Round the foot of a foundry robot, moving cables roll inside a fixed drum, and this is the front half of its wall. Heights are from the foot's underside: a ledge at 105 mm has a round register 699.8 mm across, with M6 threads at 118 mm high and at ±25° and ±65° from straight ahead, the cables need room out to 310 mm radius, and parts turning overhead come down to 477 mm. An air service unit of 1.5 kg hangs outside at 80°, on two M6 screws at 340 and 430 mm; the rear half is a separate piece, the wall must come off with the robot standing, and 1,500 are needed a year.

It keeps spray and hands off the cables and carries only a 15 N air unit, so thin sheet is enough. I use 2 mm DC01, laser-cut flat with all its holes, then rolled to a 350 mm inside radius and powder coated. Rolling needs no tool of its own.

The lower edge sits on the ledge and the register gives the curve its shape. Four 6.6 mm holes take the M6 screws there, and two more take the air unit.

The wall is 369 mm high and ends at 474 mm, 3 mm below the lowest turning part. It spans 179.8° instead of 180°. With a rear half cut the same way, that leaves about 1.2 mm at each joint for the coating and for rolling errors, and either half can be pulled straight off.

The part in CadQuery (millimetres):

```python
"""Front shell."""

import math
import cadquery as cq


def polar(radius, angle):
    return radius * math.cos(math.radians(angle)), radius * math.sin(math.radians(angle))


CLEAR = {6: 6.6}  # ISO 273
DRUM_R, DRUM_T, DRUM_Z, DRUM_H, DRUM_ARC = 350, 2, 105, 369, 179.8
DRUM_SCREWS_Z, DRUM_SCREWS_AT = 118, (-65, -25, 25, 65)
SERVICE_AT, SERVICE_Z, SERVICE_SCREWS = 80, 385, 45


def radial_drill(angle, z):
    """A clearance drill that passes outward through the shell."""
    plane = cq.Plane(origin=(*polar(DRUM_R - DRUM_T, angle), z), xDir=(0, 0, 1), normal=(*polar(1, angle), 0))
    return cq.Workplane(plane).circle(CLEAR[6] / 2).extrude(3 * DRUM_T)


shell = (
    cq.Workplane("XZ")
    .moveTo(DRUM_R + DRUM_T / 2, DRUM_Z + DRUM_H / 2)
    .rect(DRUM_T, DRUM_H)
    .revolve(DRUM_ARC, (0, 0, 0), (0, 1, 0))
    .rotate((0, 0, 0), (0, 0, 1), -DRUM_ARC / 2)
)

for angle in DRUM_SCREWS_AT:
    shell = shell.cut(radial_drill(angle, DRUM_SCREWS_Z))

for z in (SERVICE_Z + SERVICE_SCREWS, SERVICE_Z - SERVICE_SCREWS):
    shell = shell.cut(radial_drill(SERVICE_AT, z))

result = shell
```
